Behind the triangular air openings in a battery pack's side walls lie the bare welded ends of four cells, 18.7 mm apart, which are live and unfused and must be covered by an insulator. The conductors on them are 8 mm high, centred on the cell axes, and stand 0.7 mm from the case wall; the upper openings sit over the three valleys between cells, from 3.7 to 9.2 mm above the axes, with half of one behind the last cell, from 3.9 to 7.6 mm above them, and must still let air out. A lower row of openings reaches up to 3.3 mm below the axes, in front of the conductors' lower edge. A ledge between the cells lies 4.4 mm below the axes. Each pack needs two, so 40,000 a year, in flame-retardant material.

With 0.7 mm of room, a film does the job: 0.2 mm self-adhesive PC of V0 grade, cut by a steel-rule die and stuck over the conductors.

One 73.7 mm strip spans all four cell ends, so there is one piece to place per side. Its lower edge is 4.2 mm below the axes, midway between the conductors' lower edge and the ledge, and its top is 8.8 mm above the axes. That leaves 0.2 mm to spare either way, but a steel-rule die holds only about ±0.25 mm. The strip is therefore laid with its lower edge against a stop, set 4.2 mm below the axes; the die's error then falls on the top edge and the notches, which have room for it.

Three V-shaped notches, 9 mm wide and 3.8 mm deep before their corners are rounded, open the valleys to the air. Their lowest point, once rounded, is still 5.3 mm above the axes, 1.3 mm above the conductors' top edge, so the metal stays covered. All corners are rounded to suit the die; the upper outer ones, at 8.8 mm, also follow the cell ends and leave the half opening to the air.

The part in CadQuery (millimetres):

```python
"""End shield."""

import cadquery as cq

CELL_PITCH = 18.7
CELL_Z = 17.6
CAN_END_D = 17.6
CUSP_Z = 13.2
PAPER_T = 0.2
SHIELD_NOTCH = (9, 3.8)  # width and depth, behind each upper opening between two cells


def rounded_outline(corners):
    """A face through corners (x, y, radius)."""
    points = [c[:2] for c in corners]
    outline = cq.Sketch().polygon([*points, points[0]])
    for x, y, radius in corners:
        outline = outline.reset().vertices(cq.selectors.NearestToPointSelector((x, y, 0))).fillet(radius)
    return outline.reset()


def end_shield_outline():
    """Covers straps and cell ends behind the side openings; the notches let the air out."""
    r, (w, depth) = CAN_END_D / 2, SHIELD_NOTCH
    end, low = 1.5 * CELL_PITCH + r, CUSP_Z + 0.2 - CELL_Z  # the lower edge, midway between ledge and conductors, is laid against a stop
    notches = [corner for x in (CELL_PITCH, 0, -CELL_PITCH) for corner in ((x + w / 2, r, 3), (x, r - depth, 1), (x - w / 2, r, 3))]
    return [(-end, low, 1), (end, low, 1), (end, r, r), *notches, (-end, r, r)]


shield = cq.Workplane("XY").placeSketch(rounded_outline(end_shield_outline())).extrude(PAPER_T)

result = shield
```
